- **Job:** seal the end of a glass tube against a steel recess, centre the tube and keep it off the steel.
- **Recess, measured from its floor:** 48 mm across, mouth at 6.8 mm, floor corner R0.4. A 35 mm bore opens through the floor and must stay clear.
- **Glass:** 45 ±0.7 mm outside, 35 mm nominal bore, edges bevelled 0.3. Once closed, its end stands 3.8 mm above the floor, or 3.7 to 3.9 with tolerances.
- **Fitting:** goes onto the glass first, then into the recess with it.
- **Pressure:** from 1e-6 mbar inside to 5.2 bar gauge.
- **Gas let through:** under 5e-7 mbar l/s each.
- **Surroundings:** -10 to 120 °C; air, nitrogen, water, mineral oil.
- 4,000 are needed a year.

Rubber between glass and floor needs roughly 20 to 28% squeeze. A leg 5 ±0.1 mm thick gets 24% at 3.8 mm and stays within that range at the limits. Its bore is 38.5 mm, which leaves 1.75 mm all round for the bulge before it reaches the steel bore.

A collar of 44.2 mm bore grips even a 44.3 mm tube. Its wall is 1.1 mm: on a 45.7 mm tube it stretches to 47.8 mm and still enters the recess. As moulded it ends level with the mouth. The glass then sinks 1.2 mm into the leg but draws the collar down by less, since it presses little of the rubber under the collar. A 0.5 mm chamfer guides it onto the glass.

The heel is 48.4 mm across, so it holds in the recess. Its 0.8 mm chamfer clears the floor's corner.

FKM resists oil and heat and passes far less gas than silicone; the leak figure is still to be tested. It is compression moulded, with the parting line at the top of the heel, away from both sealing faces.

CAD program (FreeCAD, mm):

```python
"""Glass seal."""

import math

import FreeCAD as App
import Part
from FreeCAD import Vector

GLASS_SEAT_D = 48
GLASS_SEAT_DEPTH = 6.8  # +-0.03, from the recess's floor to its mouth
GLASS_BEVEL = 0.3  # spares the seals
SEAL_BORE_D = 38.5  # squeezed, it bulges nearly to the bore of glass and steel
SEAL_T = 5  # +-0.1; the glass squeezes it to 3.8, by 24%
SEAL_HEEL_D = GLASS_SEAT_D + 0.4  # grips the seat
SEAL_HEEL_H = 1.5
SEAL_HEEL_CHAMFER = 0.8  # clears the corner of the seat
SEAL_TAPER_TOP = 4
SEAL_COLLAR_BORE_D = 44.2  # grips and centres the glass
SEAL_COLLAR_D = 46.4  # 47.8 when stretched on the largest tube, still free in the seat
SEAL_LEAD_IN = 0.5  # guides the collar onto the glass


# L section: the flat leg seals the end of the glass, the collar keeps it off the steel
heel = Vector(SEAL_HEEL_D / 2, 0, 0)
collar_mouth = Vector(SEAL_COLLAR_BORE_D / 2, 0, GLASS_SEAT_DEPTH)
collar_foot = Vector(SEAL_COLLAR_BORE_D / 2, 0, SEAL_T)
foot_start = collar_foot + Vector(0, 0, GLASS_BEVEL)
foot_end = collar_foot - Vector(GLASS_BEVEL, 0, 0)
bevel = GLASS_BEVEL * (1 - math.sqrt(0.5))
foot_middle = collar_foot + Vector(-bevel, 0, bevel)

outline = Part.makePolygon([
    foot_end,
    Vector(SEAL_BORE_D / 2, 0, SEAL_T),
    Vector(SEAL_BORE_D / 2, 0, 0),
    heel - Vector(SEAL_HEEL_CHAMFER, 0, 0),
    heel + Vector(0, 0, SEAL_HEEL_CHAMFER),
    Vector(SEAL_HEEL_D / 2, 0, SEAL_HEEL_H),
    Vector(SEAL_COLLAR_D / 2, 0, SEAL_TAPER_TOP),
    Vector(SEAL_COLLAR_D / 2, 0, GLASS_SEAT_DEPTH),
    collar_mouth + Vector(SEAL_LEAD_IN, 0, 0),
    collar_mouth - Vector(0, 0, SEAL_LEAD_IN),
    foot_start,
])
fillet = Part.Arc(foot_start, foot_middle, foot_end).toShape()
section = Part.Face(Part.Wire(outline.Edges + [fillet]))
seal = section.revolve(Vector(0, 0, 0), Vector(0, 0, 1), 360)

result = seal
Part.show(result)
```
